Bundles of transformer leads run down both sides of a steel case, in front of its back plate, and must be held at the depth of the terminals they serve.
- The bundle is up to 28 across and vertical. Its rear side lies 94 in front of the back plate, on a rubber pad 2 thick and 12 wide.
- A cable tie goes round bundle, pad and this part together.
- The bundle's axis is 154 from the case's centreline. A circuit board ends at 140 and the flat of the back plate at 161, so the part has to stand between them.
- The back plate is 2 mm mild steel, and can be welded before it is painted.
- A bundle weighs about 1 kg, and one support may have to carry all of it.
- Dry air up to about 60 °C.
- Four in each unit, 4,800 a year.

The pad's seat has to stand 92 off the back plate, in a strip only 21 wide. A bridge of 12 x 3 flat bar does it: two legs, a top and two feet, made with four bends and no cutting beyond length. S235 welds readily to the back plate and is painted with it.

The bar's width matches the pad and leaves 8 mm to the board and 1 mm to the end of the flat. The legs stand one above the other, 48 apart outside, so the bundle's weight acts in the plane of the frame. With 10 N at the top, each leg bends by about 5 x 46 = 230 N·mm; on a section modulus of 18 mm³ that is 13 MPa. The saddle hardly moves when a tie is pulled tight.

The open bridge lets the tie pass under the top. The feet reach 17 beyond the legs, enough for a spot weld clear of the bend.

The model, in CadQuery:

```python
"""Tie saddle. z = 0 is the front of the back plate and z points out of it; y points up, along the bundle."""

import cadquery as cq

SADDLE_H = 92
SADDLE_W = 12
SADDLE_T = 3
SADDLE_SPAN = 48
SADDLE_FOOT = 17

height = SADDLE_H

outer = SADDLE_SPAN / 2
inner = SADDLE_SPAN / 2 - SADDLE_T
left = [
    (-outer - SADDLE_FOOT, SADDLE_T),
    (-outer - SADDLE_FOOT, 0),
    (-inner, 0),
    (-inner, height - SADDLE_T),
]
right = [
    (outer + SADDLE_FOOT, SADDLE_T),
    (outer, SADDLE_T),
    (outer, height),
    (-outer, height),
    (-outer, SADDLE_T),
]

# Corners of the bends as (distance from the middle, height)
inside_bends = [(outer, SADDLE_T), (inner, height - SADDLE_T)]
outside_bends = [(inner, 0), (outer, height)]


def at_corners(corners):
    """Edge filter for the bend lines through the given corners, on both sides."""
    return lambda e: any(
        abs(abs(e.Center().y) - y) < 1e-3 and abs(e.Center().z - z) < 1e-3
        for y, z in corners
    )


saddle = (
    cq.Workplane("YZ")
    .polyline(left + [(-y, z) for y, z in left[:0:-1]] + right)
    .close()
    .extrude(SADDLE_W / 2, both=True)
)
saddle = saddle.edges("|X").filter(at_corners(inside_bends)).fillet(SADDLE_T)
saddle = saddle.edges("|X").filter(at_corners(outside_bends)).fillet(2 * SADDLE_T)

result = saddle
```
